A folding knife turns on this piece, and the user's bare forefinger, up to 17 mm across the joint, passes through it. Heights are in mm from the handle's rear outer face. The rear plate has an opening 1.7 deep that narrows inward to 26.2 across, with two flats 23.2 apart there, which must stop the piece turning. Above it come a lock plate with a 22.48 hole up to 2.9, the blade with a 22.5 bore between 3.6 and 6.4, and the front plate with a 22.5 bore from 7.06 to 9.96. A ring nut, M22 x 0.5 and 2.5 thick, closes the stack. Screw heads 4.4 across sit flush in both outer faces, 19 from the axis, and must stay free. The blade brings up to 700 N radially and turns greased through 180°. Sweat and rain reach every surface; 20,000 pieces a year.

All the running surfaces are round and must share one axis, so the tube is turned from hollow 316L stainless bar. Seat, journal, thread and bore are cut in one chucking. Two flats are then milled on the seat.

303 would cut faster, but it is the wrong steel against a bare finger. Its sulphides pit in sweat, and the nickel it gives off can exceed the 0.5 µg/cm² a week that the EU allows in lasting contact with skin. 316L resists sweat better and gives off far less. The ring nut touches the same hand, so its designer is asked for 316L too. As 316L galls on itself, the thread is wetted with removable threadlocker before the nut goes on.

The bore is 19.5 mm, with 0.4 mm chamfers at both mouths for the finger. The journal is 22.47 ± 0.01 mm, which leaves 0.03 mm in the blade and 0.01 mm in the lock plate. Under the blade the pressure is 700 / (22.5 × 2.7) = 12 MPa.

A flange 33 mm across and 2.5 mm thick bears on the rear plate and stays 0.3 mm clear of the screw head. The seat is 26 mm across, 23 mm over its flats and 1.4 mm high, so it stops short of the lock plate. The thread is 3 mm long with a 0.8 mm run-out that ends inside the front plate, so the nut can seat. The tube ends flush with the nut.

The part in CadQuery (millimetres):

```python
"""Pivot tube, of 316L stainless steel. z = 0 is the flange's outer face, 2.5 mm below the handle's rear outer face."""

from math import radians, tan
import cadquery as cq

scale_t = 2.9
ring_d, ring_land_d, ring_rim, finger_d, mouth = 33, 25.5, 1.1, 19.5, 0.4
nut_t = 2.5
pivot_d = 22.5
pivot_play = 0.03
thread_d = 22
thread_l = 3
thread_runout = 0.8
flange_t = 2.5
key_d = 26
key_flats = 23
key_h = 1.4
washer_t = 0.7
end_play = 0.06
blade_t = 2.7
clip_t = 0.6
clip_plan = [(-89.5, 3.5, 2), (-73, 4.4, 20), (-58, 4.4, 20), (-37.5, 3, 2.5)]  # one side, from the middle line
clip_touch = -45.5
clip_flare = 25
gap = blade_t + 2 * washer_t + end_play
z_back = (clip_plan[-1][0] - clip_touch) * tan(radians(clip_flare)) + clip_t
z_flange, z_rear = z_back - flange_t, z_back + scale_t
z_front = z_rear + gap
z_nut = z_front + scale_t
tube_h = z_nut + nut_t - z_flange
journal_top = tube_h - thread_l - thread_runout


def key_outline(play=0):
    """The seat with two flats that keys the tube to the rear scale, larger by play across."""
    return cq.Sketch().circle((key_d + play) / 2).rect(key_flats + play, ring_d, mode="i")


bore, journal, thread = finger_d / 2, (pivot_d - pivot_play) / 2, thread_d / 2
tube = (
    cq.Workplane("XZ")
    .polyline([
        (bore + mouth, 0), (ring_land_d / 2, 0), (ring_d / 2, flange_t - ring_rim), (ring_d / 2, flange_t),
        (journal, flange_t), (journal, journal_top - journal + thread), (thread, journal_top), (thread, tube_h - mouth),
        (thread - mouth, tube_h), (bore + mouth, tube_h), (bore, tube_h - mouth), (bore, mouth),
    ])
    .close()
    .revolve(360, (0, 0, 0), (0, 1, 0))
)
key = (
    cq.Workplane("XY", origin=(0, 0, flange_t))
    .placeSketch(key_outline().circle(bore, mode="s"))
    .extrude(key_h)
)

result = tube.union(key)
```
